Design the rear end shield of a pump motor. It closes the housing and carries the shaft's tail bearing. Distances run rearward from the housing's end face.

- Housing: 176 mm register, 6.5 mm deep; 188 mm outside; three M8 threads on a 190 mm circle, two 30° above horizontal, one at the bottom.
- Bearing 6206 (30 × 62 × 16 mm): front at 22 mm, floating, pushed forward by a wave washer 2.8 mm high. A 30 × 47 × 7 mm lip seal follows.
- Coil ends: 156 mm across, reaching 30 mm.
- Fan: 172 mm rim at 50 mm, hub at 54 mm.
- Cowl: 219 mm bore, two M5 screws at 10 mm, in line with the upper M8s.

Air flows forward inside the cowl into the housing's fin channels. In each quarter these are 13 mm wide at 30° and 60°, and up to 36 mm at 45°. No 12 mm finger may reach the fan through them.

Bearing load: 450 N at the impeller × 107.5 / 266.5 = 180 N. IP54, 40 °C air, 3,000 a year.

The shield has to hold the bearing true to the housing, let air past and keep fingers out. Die casting in aluminium A380 forms dish, lugs and ribs in one shot.

The spigot has 0.07 mm play in the register. It is turned in one chucking with the bearing and lip seal seats, so all three share an axis. The 62 mm seat ends 18.8 mm behind the bearing's front: 16 for the bearing, 2.8 for the washer.

The dish's floor is 4.5 mm thick and clears the coil ends by 8 mm. A flat floor there would meet the boss behind the bearing. So it runs forward in a cone and joins the boss over the bearing's width, where the radial load acts.

Three lugs take the M8 bolts. They are turned to 218.8 mm to centre the cowl, and the upper two have its M5 threads.

Fourteen ribs, 2.2 mm wide, stand behind the wide fin channels and leave gaps under 11 mm.

The model, in FreeCAD:

```python
"""Rear shield. x runs rearward along the shaft, from the axis of the pump's outlet; the housing's end face lies at x = 344."""

import math
import FreeCAD as App
import Part
from FreeCAD import Vector

CAST_DRAFT = 1.5
BARREL_R, HOUSING_X = 94, (132, 344)
REGISTER_D = 176
SPIGOT_LONG = 6
SPIGOT_PLAY = 0.035
LUG_ANGLES = (30, 150, 270)
LUG_CIRCLE = 190
SHIELD_LUG = 18
DIE_DRAFT = 2.5
DIE_BLEND = 0.8
SHIELD_WALL, SHIELD_FLOOR_X, SHIELD_BACK_X, SHIELD_RIBS, SHIELD_LUG_WIDE = 4.5, 382, 395, 6, 17.5
SHIELD_CONE, SHIELD_RIB, SHIELD_LUG_CORE = (7, 50), (72, 2.4, 1.8), (8.5, 7)  # depth and radius; reach, width, height
GUARD_ANGLES, GUARD_RIB = (30, 41.5, 48.5, 60), (104, 2.2, 10)  # in each quarter; reach, width, height
REAR_BEARING, REAR_BEARING_X = dict(bore=30, split=40.2, outside=62, wide=16), 366  # 6206-2Z/C3
REAR_LIP_D = 47
WAVE_WASHER = dict(outside=61.6, bore=52.3, thick=0.7, high=2.8)
CORE_X = 168
FAN_X = 398
COWL_X = (333, 449)
COWL_R = (110.5, 107)
COWL_SHEET = 1
COWL_SCREW_X, COWL_SCREWS = 354, LUG_ANGLES[:2]  # the bottom lug only centres the cowl
COWL_SEAT_R = COWL_R[0] - COWL_SHEET - 0.1
CLEARANCE = {4: 4.5, 5: 5.5, 6: 6.6, 8: 9, 10: 11}


def polar(radius, angle):
    """(y, z) of a place about the shaft."""
    return -radius * math.cos(math.radians(angle)), radius * math.sin(math.radians(angle))


def outline(points):
    """A face through corners (u, v) or (u, v, corner radius)."""
    corners = [Vector(p[0], p[1], 0) for p in points]
    bends = []
    for i, p in enumerate(points):
        at = corners[i]
        if len(p) > 2:
            back = (corners[i - 1] - at).normalize()
            ahead = (corners[(i + 1) % len(corners)] - at).normalize()
            half = back.getAngle(ahead) / 2
            reach = p[2] / math.tan(half)
            middle = at + (back + ahead).normalize() * (p[2] / math.sin(half) - p[2])
            bends.append((at + back * reach, middle, at + ahead * reach))
        else:
            bends.append((at, None, at))
    edges = []
    for (start, middle, end), following in zip(bends, bends[1:] + bends[:1]):
        if middle is not None:
            edges.append(Part.Arc(start, middle, end).toShape())
        edges.append(Part.LineSegment(end, following[0]).toShape())
    return Part.Face(Part.Wire(edges))


def both_sides(points):
    """Half an outline and its mirror image about u = 0."""
    return points + [(-p[0], *p[1:]) for p in reversed(points)]


def oblong(size, radius, u=0, v=0):
    """Corners of a rounded rectangle about (u, v)."""
    return [(u + a * size[0] / 2, v + b * size[1] / 2, radius) for a, b in ((1, -1), (1, 1), (-1, 1), (-1, -1))]


def lean(depth, angle=DIE_DRAFT):
    """How far a drafted wall stands out at that depth."""
    return depth * math.tan(math.radians(angle))


def drafted(points, depth, taper):
    """A block from a rectangle about u = 0 to z = depth. It narrows on the way if the taper is positive."""
    out = lean(abs(depth), -taper)
    middle = sum(p[1] for p in points) / len(points)
    end = [(p[0] + out * math.copysign(1, p[0]), p[1] + out * math.copysign(1, p[1] - middle), *[r + out for r in p[2:]])
           for p in points]
    wires = [outline(points).OuterWire, outline(end).OuterWire.translated(Vector(0, 0, depth))]
    return Part.makeLoft(wires, True, True)


def round_top(block, radius):
    """Fillet the edges at z = 0 of a block that hangs below it."""
    return block.makeFillet(radius, [e for e in block.Edges if e.CenterOfMass.z > -0.01])


def rod(at, along, diameter, length):
    return Part.makeCylinder(diameter / 2, length, Vector(*at), Vector(*along))


def turned(points):
    """A round part about z from its corners (r, z)."""
    profile = outline(points).rotated(Vector(0, 0, 0), Vector(1, 0, 0), 90)
    return profile.revolve(Vector(0, 0, 0), Vector(0, 0, 1), 360)


def shield_cast_faces():
    """Corners of the rear shield's outside, from its rim to the lip seal's lead-in, and of its inside, from the bearing's boss to the spigot.
    The dish runs in a cone to the middle of the bearing."""
    face, seat, lip, back, (deep, cone) = HOUSING_X[1], REAR_BEARING["outside"] / 2, REAR_LIP_D / 2, SHIELD_FLOOR_X + SHIELD_WALL, SHIELD_CONE
    outside = [(face + 5, BARREL_R - 0.2, 1), (face + 5, 88.3, 2), (back, 87, 12), (back, cone - 1, 8), (back - deep + 0.5, seat + 4.3, 1.5),
               (back + 4.2, seat + 3.6, 1.2), (back + 4.2, lip + 3.8, 1.5), (SHIELD_BACK_X, lip + 3.5, 1), (SHIELD_BACK_X, lip + 0.4), (SHIELD_BACK_X - 1, lip)]
    inside = [(REAR_BEARING_X - 1, seat + 4.3), (SHIELD_FLOOR_X - deep, seat + 4.8, 2), (SHIELD_FLOOR_X, cone, 4), (SHIELD_FLOOR_X, 83, 8),
              (face - SPIGOT_LONG, 84.5)]
    return outside, inside


def shield_ribs():
    """From the bearing's boss out over the dish."""
    (reach, wide, high), (deep, cone), seat, middle = SHIELD_RIB, SHIELD_CONE, REAR_BEARING["outside"] / 2, SHIELD_FLOOR_X + SHIELD_WALL / 2
    depth = high + deep + SHIELD_WALL
    near, far = seat - 2 + wide / 2, reach - wide / 2  # centres of the round ends
    slots = []
    for r, z in ((wide / 2, 0), (wide / 2 + lean(depth, 3), -depth)):
        slots.append(Part.Wire([
            Part.LineSegment(Vector(r, near, z), Vector(r, far, z)).toShape(),
            Part.Arc(Vector(r, far, z), Vector(0, far + r, z), Vector(-r, far, z)).toShape(),
            Part.LineSegment(Vector(-r, far, z), Vector(-r, near, z)).toShape(),
            Part.Arc(Vector(-r, near, z), Vector(0, near - r, z), Vector(r, near, z)).toShape(),
        ]))
    rib = round_top(Part.makeLoft(slots, True, True), 0.6)
    room = outline([(CORE_X, 0), (CORE_X, BARREL_R), (middle, BARREL_R), (middle, cone), (middle - deep, seat + 4), (middle - deep, seat + 0.5),
                    (FAN_X, seat + 0.5), (FAN_X, 0)]).revolve(Vector(0, 0, 0), Vector(1, 0, 0), 360)
    places = [shield_lug_plane(SHIELD_FLOOR_X + SHIELD_WALL + high, i * 360 / SHIELD_RIBS) for i in range(SHIELD_RIBS)]
    return [rib.transformed(place.toMatrix()).cut(room) for place in places]


def shield_lug_plane(x, angle):
    """Square to the shaft, with v pointing out along the lug."""
    u, v = Vector(0, *polar(1, angle + 90)), Vector(0, *polar(1, angle))
    return App.Placement(Vector(x, 0, 0), App.Rotation(u, v, Vector(1, 0, 0), "ZXY"))


def shield_lug_cores():
    """Each lug is cored out from the joint face, between its bolt and the cowl's thread"""
    core = drafted(oblong(SHIELD_LUG_CORE, 1.5, v=COWL_SEAT_R - 9.5), SHIELD_LUG - 2.5, DIE_DRAFT)
    return [core.transformed(shield_lug_plane(HOUSING_X[1] - 1, angle).toMatrix()) for angle in LUG_ANGLES]


def shield_guards():
    """Ribs behind the channels between the fins that are wide enough to let a finger through to the fan."""
    reach, wide, high = GUARD_RIB
    rib = round_top(drafted(both_sides([(wide / 2, 86), (wide / 2, reach, 0.9)]), -high, -CAST_DRAFT), 0.6)
    angles = [quarter + a for quarter in range(0, 360, 90) for a in GUARD_ANGLES]
    return [rib.transformed(shield_lug_plane(HOUSING_X[1] + high, a).toMatrix()) for a in angles if a not in LUG_ANGLES]


def blended(body, parts):
    """The body joined with those parts, with a blend along the edges where they meet."""
    joined = body.multiFuse(parts).removeSplitter().Solids[0]
    skins = [Part.Compound([shell for part in parts for shell in part.Shells]), Part.Compound(body.Shells)]
    seams = []
    for e in joined.Edges:
        middle = e.valueAt((e.FirstParameter + e.LastParameter) / 2)
        if middle.x < HOUSING_X[1] + 0.01:  # the joint face stays flat
            continue
        if all(skin.distToShape(Part.Vertex(middle))[0] < 1e-3 for skin in skins):
            seams.append(e)
    return joined.makeFillet(DIE_BLEND, seams)


def shield_body(profile):
    """The dish of that profile with its ribs, and three lugs that take the bolts and carry the cowl."""
    tops = [shield_lug_plane(HOUSING_X[1] + SHIELD_LUG, angle) for angle in LUG_ANGLES]
    lug = drafted(both_sides([(SHIELD_LUG_WIDE / 2, 85.5), (SHIELD_LUG_WIDE / 2, COWL_SEAT_R + 0.4, 1)]), -SHIELD_LUG, -CAST_DRAFT)
    lug = round_top(lug, 0.6)
    body = outline(profile).revolve(Vector(0, 0, 0), Vector(1, 0, 0), 360)
    body = blended(body, shield_ribs())
    body = blended(body, [lug.transformed(top.toMatrix()) for top in tops])
    body = blended(body, shield_guards())
    wrench = turned([(0, 0), (9.2, 0, 1), (9.2 + lean(26), 26), (0, 26)])  # room for the socket wrench
    wrench.translate(Vector(0, LUG_CIRCLE / 2, 0))
    body = body.cut([wrench.transformed(top.toMatrix()) for top in tops]).removeSplitter()
    return body.cut(shield_lug_cores())


face, spigot, seat = HOUSING_X[1], REGISTER_D / 2 - SPIGOT_PLAY, REAR_BEARING["outside"] / 2
floor, (outside, inside) = REAR_BEARING_X + REAR_BEARING["wide"] + WAVE_WASHER["high"], shield_cast_faces()
shield = shield_body([(face - SPIGOT_LONG, spigot - 0.6), (face - SPIGOT_LONG + 1, spigot), (face, spigot), (face, BARREL_R), *outside,
                      (floor, REAR_LIP_D / 2), (floor, seat), (REAR_BEARING_X, seat), (REAR_BEARING_X - 1, seat + 0.5), *inside])
shield = shield.common(rod((0, 0, 0), (1, 0, 0), 2 * COWL_SEAT_R, COWL_X[1]))
bolts = [rod((face, *polar(LUG_CIRCLE / 2, angle)), (1, 0, 0), CLEARANCE[8], SHIELD_LUG) for angle in LUG_ANGLES]
screws = [rod((COWL_SCREW_X, *polar(COWL_R[0], angle)), (0, *polar(-1, angle)), 5, COWL_R[0] - LUG_CIRCLE / 2) for angle in COWL_SCREWS]
shield = shield.cut(bolts + screws).removeSplitter()

result = shield
Part.show(result)
```
